- In a two-finger claw, this lever is turned by a servo. It swings one finger and drives an equal lever for the other.
- Datum: the servo's axis, x toward the finger pivot.
- Servo disc: 20 mm across, with M3 threads at (±7, 0) mm. Its central screw should stay reachable.
- Finger pivot: at x 32 mm, on a 4.45 mm bush whose running length is 2.1 mm; 0.1 mm of float is wanted.
- The other lever's axis is 28.5 mm away, at +90° when the claw is shut. It has module 1.5 teeth, 20° pressure angle, 19 to the full circle, and a gap on the line of centres when shut.
- Opening turns this lever 60° clockwise. A little backlash is acceptable.
- Servo stall: 1.08 N m. Grit is likely.
- One a year.

Only 60° of movement is needed, so a full gear would be wasted. From shut to open, the mesh moves from 90° to 150° on this lever. Seven teeth, from 71° to 185°, cover that with one to spare before and two after. A tooth stands at 90° to meet the other lever's gap. The teeth are thinned for 0.3 mm of backlash between the pair, which suits grit and small centre errors.

The bush sets the thickness at 2 mm. If one finger jams and the whole stall torque passes through the mesh, a tooth carries 1,080 / 14.25 = 76 N. By the Lewis formula that is 76 / (2 × 1.5 × 0.31), about 80 MPa, safe in 5052-H32.

The crank is 9 mm wide, leaving 2.25 mm round its 4.5 mm eye. A 7 mm hole in the middle gives access to the servo's screw.

The blank is laser-cut with stock left on. Teeth and pivot are then finished on the mill, so that they are true to each other.

The part in build123d (millimetres):

```python
"""Driven sector."""

from functools import cache
from math import acos, atan2, cos, degrees, hypot, pi, radians, sin, tan
from build123d import *

M3_CLOSE = 3.2
SHEET_T = 2
HORN_R = 7
MODULE, TEETH, SECTOR_TEETH, BACKLASH = 1.5, 19, 7, 0.3
GEAR_Y = MODULE * TEETH / 2
CRANK_L = 32
CRANK_W = 9
BUSH_BORE = 4.5


def polar(r, angle):
    return r * cos(radians(angle)), r * sin(radians(angle))


GEAR_TIP, GEAR_ROOT, GEAR_BASE = GEAR_Y + MODULE, GEAR_Y - 1.25 * MODULE, GEAR_Y * cos(radians(20))


def flank(r):
    """Half a tooth's thickness at a radius, in degrees; 20 degree involute."""
    involute = lambda a: tan(a) - a
    return degrees(pi / (2 * TEETH) - BACKLASH / (4 * GEAR_Y) + involute(radians(20)) - involute(acos(min(GEAR_BASE / r, 1))))


def tooth_angles(side):
    """The driven sector (side -1) has a tooth on the line of centres when the claw is shut, the other a gap."""
    return [-side * (90 + (k - (0.5 if side > 0 else 1)) * 360 / TEETH) for k in range(SECTOR_TEETH)]


def sector(side, bore):
    """A toothed sector with its crank along x."""
    radii = (GEAR_BASE, GEAR_Y + 0.1, GEAR_TIP)
    with BuildSketch() as tooth:
        with BuildLine():
            for way in (-1, 1):
                Line(polar(GEAR_ROOT - 1, way * flank(GEAR_BASE)), polar(GEAR_BASE, way * flank(GEAR_BASE)))
                ThreePointArc(*[polar(r, way * flank(r)) for r in radii])
            ThreePointArc(polar(GEAR_TIP, -flank(GEAR_TIP)), (GEAR_TIP, 0), polar(GEAR_TIP, flank(GEAR_TIP)))
            Line(polar(GEAR_ROOT - 1, -flank(GEAR_BASE)), polar(GEAR_ROOT - 1, flank(GEAR_BASE)))
        make_face()
    with BuildPart() as part:
        with BuildSketch() as outline:
            Circle(GEAR_ROOT)
            with Locations((CRANK_L / 2, 0)):
                SlotCenterToCenter(CRANK_L, CRANK_W)
            fillet([v for v in outline.vertices() if abs(hypot(v.X, v.Y) - GEAR_ROOT) < 0.01 and v.X > 0 and abs(v.Y) > 1], 3)
            add([Rot(0, 0, angle) * tooth.sketch for angle in tooth_angles(side)])
            fillet([v for v in outline.vertices() if abs(hypot(v.X, v.Y) - GEAR_ROOT) < 0.01 and any(abs((degrees(atan2(v.Y, v.X)) - a + 180) % 360 - 180) < 7 for a in tooth_angles(side))], 0.55)
            Circle(bore / 2, mode=Mode.SUBTRACT)
            with Locations((-HORN_R, 0), (HORN_R, 0)):
                Circle(M3_CLOSE / 2, mode=Mode.SUBTRACT)
            with Locations((CRANK_L, 0)):
                Circle(BUSH_BORE / 2, mode=Mode.SUBTRACT)
        extrude(amount=SHEET_T)
    return part.part


@cache
def make_driven_sector():
    return sector(-1, 7)


result = make_driven_sector()
```
